Needed at 3,000 a year, this piece clamps a valve's two thin diaphragms, guides the stem that presses them and carries the actuator. With z = 0 at the top of the 19.7 mm diaphragm rims, it enters a 20 mm recess whose rim ends at z = 5.8 and has a notch 2.1 mm wide down to 3.5, by which a 2 mm pin must stop it turning; the diaphragms dome up inside 17.6 mm. A nut with a 20.3 mm hole and a 25 mm threaded bore bears down at z = 8.4 with 7 kN. The stem has a 10.8 mm head and a 14 mm collar from z = 6.9 to 8.9 when shut; it lifts 0.45 mm and must be caught if it drops 0.3 mm too far. The actuator's M16 × 1 spigot reaches down to z = 10.8 from a shim at 17.3. Gas leaking through the diaphragms must escape above the nut's shoulder.

Seven kilonewtons on a narrow rim asks for a hard steel, so the bonnet is 17-4PH. It is turned and bored, with guide and outside true to each other.

The body is 19.94 mm across to centre in the recess. A 23.2 mm flange from z = 6.2 to 8.4 takes the nut and stays 0.4 mm clear of the recess's rim, so the diaphragms get the whole clamp. The underside is hollowed by 1 mm to clear the domes, and its edge rolls away at R2 so that it does not crease them.

An 11 mm guide bore, 5.6 mm long, runs the stem's head. The guide's top face at z = 6.6 is the catch, 0.3 mm under the collar. Above it the bore opens out for the collar and the M16 thread.

A 1 mm weep hole at z = 9.8 comes out above the flange. The pin is pressed into a hole 2.6 mm deep at z = 4.8.

The model, in build123d:

```python
"""Bonnet."""

from build123d import *

SPIGOT_M, SPIGOT_P = 16, 1
EDGE = 0.2
DRILL_POINT = 0.18  # height of a 140 degree point for each mm of diameter
RECESS_D = 20
LEDGE_Z = 30
CHAMBER_D = 17.6
FOIL_T = 0.1
FOILS = 2
NUT_Z = 29.2
NUT_SHOULDER = 9.4
HOUSING_Z = 47.8
BONNET_Z = LEDGE_Z + FOILS * FOIL_T
SHIM_T = 0.3
BONNET_H = HOUSING_Z - SHIM_T - BONNET_Z
BONNET_D, BONNET_FLANGE_D, BONNET_FLANGE_Z = RECESS_D - 0.06, 23.2, 6.2
BONNET_SHOULDER = NUT_Z + NUT_SHOULDER - BONNET_Z
GUIDE_D, GUIDE_H, HOLLOW_H, HOLLOW_ROUND = 11, 6.6, 1, 2
KEY_D = 2
KEY_DEPTH = 2.6
KEY_Z = 4.8
WEEP_D, WEEP_Z, SPIGOT_RELIEF = 1, 9.8, 2


def relief(major):
    """Diameter of the relief and the mouth of a female thread."""
    return major + 0.2


def turned(profile, mode=Mode.ADD):
    """Revolves a half section of (diameter, z) points about z."""
    with BuildSketch(Plane.XZ) as section:
        Polygon(*[(d / 2, z) for d, z in profile], align=None)
    revolve(section.sketch.faces(), Axis.Z, mode=mode)


def groove(inner, outer, low, high):
    turned([(inner, low), (outer, low), (outer, high), (inner, high)], Mode.SUBTRACT)


def drilled(d, depth, mouth=None):
    """Blind holes with a 140 degree point, down from the current locations."""
    hanging = (Align.CENTER, Align.CENTER, Align.MAX)
    Cylinder(d / 2, depth, align=hanging, mode=Mode.SUBTRACT)
    with Locations((0, 0, -depth)):
        Cone(0, d / 2, DRILL_POINT * d, align=hanging, mode=Mode.SUBTRACT)
    if mouth:
        Cone(0, mouth / 2, mouth / 2, align=hanging, mode=Mode.SUBTRACT)


def circles(part, d, z):
    """The round edges of one diameter at one height."""
    return part.edges().filter_by(GeomType.CIRCLE).filter_by(lambda e: abs(e.radius - d / 2) + abs(e.arc_center.Z - z) < 1e-3)


core = SPIGOT_M - SPIGOT_P
with BuildPart() as p:
    turned([(CHAMBER_D, 0), (BONNET_D, 0), (BONNET_D, BONNET_FLANGE_Z), (BONNET_FLANGE_D, BONNET_FLANGE_Z),
            (BONNET_FLANGE_D, BONNET_SHOULDER), (BONNET_D, BONNET_SHOULDER), (BONNET_D, BONNET_H),
            (SPIGOT_M, BONNET_H), (SPIGOT_M, WEEP_Z), (core, WEEP_Z), (core, GUIDE_H), (GUIDE_D, GUIDE_H), (GUIDE_D, HOLLOW_H)])
    chamfer(circles(p, BONNET_D, 0) + circles(p, BONNET_D, BONNET_H) + circles(p, GUIDE_D, GUIDE_H), EDGE)
    fillet(circles(p, CHAMBER_D, 0), HOLLOW_ROUND)
    groove(core, relief(SPIGOT_M), WEEP_Z - SPIGOT_RELIEF / 2, WEEP_Z + SPIGOT_RELIEF / 2)
    with Locations(Pos(BONNET_D / 2, 0, WEEP_Z) * Rot(0, 90, 0)):  # vents the back of the diaphragms
        Hole(WEEP_D / 2, BONNET_D - SPIGOT_M)
    with Locations(Pos(BONNET_D / 2, 0, KEY_Z) * Rot(0, 90, 0)):
        drilled(KEY_D, KEY_DEPTH)

result = p.part
```
